This shaft takes a wrist motor's torque, 25 Nm at peak, along the inside of a robot's forearm at up to 4000 rpm. It runs dry and goes in from the front, through 35 mm holes.

Distances are from the rear face of its one bearing, a 6004 (20 × 42 × 12). Behind, the motor's shaft ends at 693 mm, in a keyed coupling of 20 mm bore that reaches forward to 665 mm; the coupling carries the shaft's rear end. In front, a splined sleeve (module 0.7, 19 teeth) begins at 69 mm. The shaft may fill it up to 97 mm; the next shaft plugs in from the other side. The sleeve must not slide back along the shaft. Volume: 500 a year.

Whirling decides the diameter, not torque. From the middle of the seat in the coupling to the middle of the bearing it is about 685 mm. A 28 mm steel shaft, taken as simply supported, whirls at about 7200 rpm, 1.8 times its speed. At 20 mm it would be 5150 rpm, which is too near.

28 mm also passes the 35 mm holes. The long middle stays as bright 42CrMo4 bar, and only the ends are turned and ground. The rear end is 20 mm, with a seat for a 6 × 25 mm key. In front, a 25 mm shoulder and a circlip hold the bearing.

The 20 mm journal runs on to the sleeve and stops it from sliding back. A 12 mm relief follows, 11.4 mm across, in which the hob runs out, and then 15 mm of spline. The relief is the weakest section: 16 × 25,000 / (π × 11.4³) = 86 MPa in shear at peak torque. The whole shaft is 788 mm long and stops 1 mm short of its room at each end.

The part in build123d (millimetres):

```python
"""Middle drive shaft. It lies along z, with its front toward +z and the bearing's rear face at z = 538."""

import math
from collections import namedtuple
from build123d import *

UP = (0, 0, 1)
FRONT = (1, 0, 0)
LEAD_IN = 0.8  # chamfer at the mouth of a seat
TIGHT = 0.012  # m5: what a bearing's seat stands over its size; the seat of a hub that slides on lies as much under it
ARM_REAR = -185
FRONT_BRIDGE_X = (532, 556)
SHAFT_D = 28
JOURNAL = 20
COUPLING_X = 607
COUPLING_LENGTH = 56
SPLINE_MODULE = 0.7
SPLINE_TEETH = 19
SPLINE_D = 14.6
SPLINE_PLAY = 0.04
SPLINE_RELIEF = (11.4, 12)
SHAFT_BEARING, SHAFT_SHOULDER = (20, 42, 12), 25  # 6004 and its shoulder
KEY = (6, 25, 3.5)


def polar(r, angle, centre=(0, 0)):
    return centre[0] + r * math.cos(math.radians(angle)), centre[1] + r * math.sin(math.radians(angle))


def facing(at, way):
    """The plane through a point whose normal is way."""
    way = Vector(way).normalized()
    across = Vector(0, 1, 0) if abs(way.X) > 0.7 else Vector(1, 0, 0)
    return Plane(origin=at, x_dir=across - way * across.dot(way), z_dir=way)


def outline(points, plane=Plane.XY):
    """A closed outline through corners (u, v), or (u, v, radius) where they are rounded."""
    with BuildSketch(plane) as sketch:
        with BuildLine():
            ends = []
            for before, corner, after in zip([points[-1], *points], points, [*points[1:], points[0]]):
                at = Vector(corner[:2])
                back, on = ((Vector(p[:2]) - at).normalized() for p in (before, after))
                if len(corner) > 2 and corner[2]:
                    half = math.radians(back.get_angle(on) / 2)
                    ends.append((at + back * corner[2] / math.tan(half), at + on * corner[2] / math.tan(half)))
                    ThreePointArc(ends[-1][0], at + (back + on).normalized() * corner[2] * (1 / math.sin(half) - 1), ends[-1][1])
                else:
                    ends.append((at, at))
            for (_, start), (end, _) in zip(ends, [*ends[1:], ends[0]]):
                if (end - start).length > 1e-6:
                    Line(start, end)
        make_face()
    return sketch.sketch


def revolved(section, at, way):
    """A section of (radius, height) corners revolved about way, on a point or on each of a list of points."""
    with BuildPart(mode=Mode.PRIVATE) as solid:
        revolve(outline(section, Plane.XZ), Axis.Z)
    return [facing(point, way) * solid.part.solid() for point in (at if isinstance(at, list) else [at])]


def turned(section, at=(0, 0, 0), way=UP, mode=Mode.ADD):
    add(revolved(section, at, way), mode=mode)


def rectangle(u0, v0, u1, v1, r=0):
    return [(u0, v0, r), (u1, v0, r), (u1, v1, r), (u0, v1, r)]


Seat = namedtuple("Seat", "name at d rise fit island", defaults=(False, 0))  # round; a fit has a lead-in at its top
Flat = namedtuple("Flat", "name at size rise turn", defaults=(0,))  # oblong, with the cutter's corners
Undercut = namedtuple("Undercut", "name at d width")  # a circlip's groove
FLAT_CORNER, MILL_POINT, JIG_POINT = 10.5, 140, 118  # the corners that a cutter leaves; the points of the drills


def core_hole(cut):
    """Diameter and depth that are drilled for a hole."""
    if cut.kind == "tap":
        return round((cut.d - cut.pitch) * 10 + 0.01) / 10, cut.depth + 2 * cut.pitch
    return (cut.d - 0.3, cut.depth + 1) if cut.kind == "ream" else (cut.d, cut.depth)


def point_length(d, angle):
    return d / 2 / math.tan(math.radians(angle / 2))


def cut_section(cut, point):
    """The (radius, height) corners of a round cut."""
    r = cut.d / 2
    if isinstance(cut, Seat):
        mouth = [(r, cut.rise - LEAD_IN), (r + LEAD_IN, cut.rise)] if cut.fit else [(r, cut.rise)]
        return [(cut.island / 2, 0), (r, 0), *mouth, (cut.island / 2, cut.rise)]
    if isinstance(cut, Undercut):
        return rectangle(0, 0, r, cut.width)
    if cut.kind in ("flat", "bore"):
        return rectangle(0, -cut.depth, r, 0)
    if cut.kind == "sink":
        return [(0, 0), (r, 0), (0, -r)]
    d, depth = core_hole(cut)
    full = depth if cut.kind == "ream" and point == JIG_POINT else cut.depth
    return list(dict.fromkeys([(0, 0), (r, 0), (r, -full), (d / 2, -full), (d / 2, -depth), (0, -depth - point_length(d, point))]))


def machine(sides, point=MILL_POINT):
    """Cuts a list of flats, seats and holes out of the part in hand."""
    tools = []
    for way, cuts in sides:
        for cut in cuts:
            if isinstance(cut, Flat):
                floor = outline(rectangle(-cut.size[0] / 2, -cut.size[1] / 2, cut.size[0] / 2, cut.size[1] / 2, FLAT_CORNER), facing(cut.at, way))
                tools.append(Solid.extrude(floor.face().rotate(Axis(cut.at, way), cut.turn), Vector(way) * cut.rise))
            else:
                tools += revolved(cut_section(cut, point), cut.at, way)
    if tools:
        add(tools, mode=Mode.SUBTRACT)


def drill(sides):
    """Cuts a list of holes that are drilled in a jig."""
    machine(sides, JIG_POINT)


Round = namedtuple("Round", "outside inside grooves chamfer recesses", defaults=((), (), 0.5, ()))


def steps(start, *lengths):
    """Corners of a stepped outline from z = start, through (diameter, z at which it ends)."""
    begins = [start, *(z for _, z in lengths)]
    return [corner for (d, end), begin in zip(lengths, begins) for corner in ((d, begin), (d, end))]


def round_section(piece):
    """The (radius, z) corners of a turned piece, anticlockwise, with its outer square corners chamfered."""
    low, high = piece.outside[0][1], piece.outside[-1][1]
    inside = list(piece.inside) or [(0, low), (0, high)]
    if inside[0][1] > low:
        inside = [(0, low), (0, inside[0][1]), *inside]
    if inside[-1][1] < high:
        inside = [*inside, (0, inside[-1][1]), (0, high)]
    corners, section = [Vector(d / 2, z) for d, z in [*piece.outside, *inside[::-1]]], []
    for before, at, after in zip([corners[-1], *corners], corners, [*corners[1:], corners[0]]):
        back, on = before - at, after - at
        if at.X > 0 and on.cross(back).Z > 0 and back.get_angle(on) < 100 and min(back.length, on.length) > 1.5 * piece.chamfer:
            section += [at + back.normalized() * piece.chamfer, at + on.normalized() * piece.chamfer]
        else:
            section.append(at)
    return [(p.X, p.Y) for p in section]


def lathe(piece):
    """Revolves a turned piece about z and sinks its grooves."""
    turned(round_section(piece))
    for d, z, width in piece.grooves:
        turned(rectangle(d / 2, z, max(piece.outside)[0], z + width), mode=Mode.SUBTRACT)
    for d, z, width in piece.recesses:
        turned(rectangle(0, z, d / 2, z + width), mode=Mode.SUBTRACT)


def key_shape(d, z, width, length, low, high, mode):
    """A round-ended key, or its seat, on the +x side of a shaft: from low to high above the shaft's face."""
    with BuildSketch(Plane.YZ.offset(d / 2 + low), mode=Mode.PRIVATE) as slot:
        with Locations((0, z)):
            SlotOverall(length, width, rotation=90)
    extrude(slot.sketch, amount=high - low, dir=FRONT, mode=mode)


def key_seats(seats):
    for d, z, (width, length, depth) in seats:
        key_shape(d, z, width, length, -depth, 1, Mode.SUBTRACT)


BACKLASH = 0.15


def tooth_flank(module, teeth, points=5, backlash=BACKLASH):
    """Radius and half angle along an involute flank of 20 degrees, from root to tip."""
    pitch = module * teeth / 2
    base, root, tip = pitch * math.cos(math.radians(20)), pitch - 1.25 * module, pitch + module
    involute = lambda r: math.sqrt(max((r / base) ** 2 - 1, 0)) - math.acos(min(base / r, 1))
    start = max(base, root)
    radii = [root] * (root < base) + [start + (tip - start) * k / (points - 1) for k in range(points)]
    return [(r, math.degrees((math.pi * module / 2 - backlash) / (2 * pitch) + involute(pitch) - involute(r))) for r in radii]


def cut_teeth(module, teeth, start, end, backlash=BACKLASH):
    """Cuts the involute teeth of a spur gear into its blank, with a tooth on +x."""
    flank, step = tooth_flank(module, teeth, backlash=backlash), 360 / teeth
    (root, foot), (tip, land) = flank[0], flank[-1]
    flank = [(r, a) for r, a in flank if r > root or flank[1][1] < foot]
    with BuildLine(mode=Mode.PRIVATE) as tooth:
        for side in (-1, 1):
            Spline([polar(r, side * a) for r, a in flank])
            Polyline(polar(tip, side * land), polar(tip + 1, 0))
            if flank[0][0] > root:
                Line(polar(root, side * foot), polar(flank[0][0], side * foot))
        CenterArc((0, 0), root, foot, step - 2 * foot)
    rim = Wire([edge.rotate(Axis.Z, step * k) for k in range(teeth) for edge in tooth.edges()])
    extrude(Pos(0, 0, start) * Face(Wire.make_circle(tip + 2), [rim]), amount=end - start, dir=UP, mode=Mode.SUBTRACT)


FRONT_BEARING_X = FRONT_BRIDGE_X[0] + 6
SHAFT_JOINT = COUPLING_X + COUPLING_LENGTH / 2
MOTOR_COUPLING_X = ARM_REAR + 2
MOTOR_JOINT = MOTOR_COUPLING_X + COUPLING_LENGTH / 2
GROOVE_20 = (19, 1.3)
FRONT_CLIP_X = FRONT_BEARING_X + SHAFT_BEARING[2]
FRONT_SPLINE = (COUPLING_X + SPLINE_RELIEF[1], SHAFT_JOINT - 1)
FRONT_END = [(SHAFT_D, FRONT_BEARING_X - 4), (SHAFT_SHOULDER, FRONT_BEARING_X), (JOURNAL + TIGHT, FRONT_CLIP_X + GROOVE_20[1] / 2), (JOURNAL - TIGHT, COUPLING_X), (SPLINE_D, FRONT_SPLINE[1])]
FRONT_GROOVES = [(GROOVE_20[0], FRONT_CLIP_X, GROOVE_20[1]), (SPLINE_RELIEF[0], COUPLING_X, SPLINE_RELIEF[1])]
MIDDLE_SHAFT = Round(steps(MOTOR_JOINT + 1, (JOURNAL - TIGHT, MOTOR_COUPLING_X + COUPLING_LENGTH), *FRONT_END), (), FRONT_GROOVES)
MIDDLE_KEYS = [(JOURNAL, MOTOR_JOINT + 14.5, KEY)]
shaft = MIDDLE_SHAFT
keys = MIDDLE_KEYS
spline = FRONT_SPLINE
jig = ()

with BuildPart() as part:
    lathe(shaft)
    key_seats(keys)
    if spline:
        cut_teeth(SPLINE_MODULE, SPLINE_TEETH, *spline, SPLINE_PLAY)
    drill(jig)

result = part.part
```
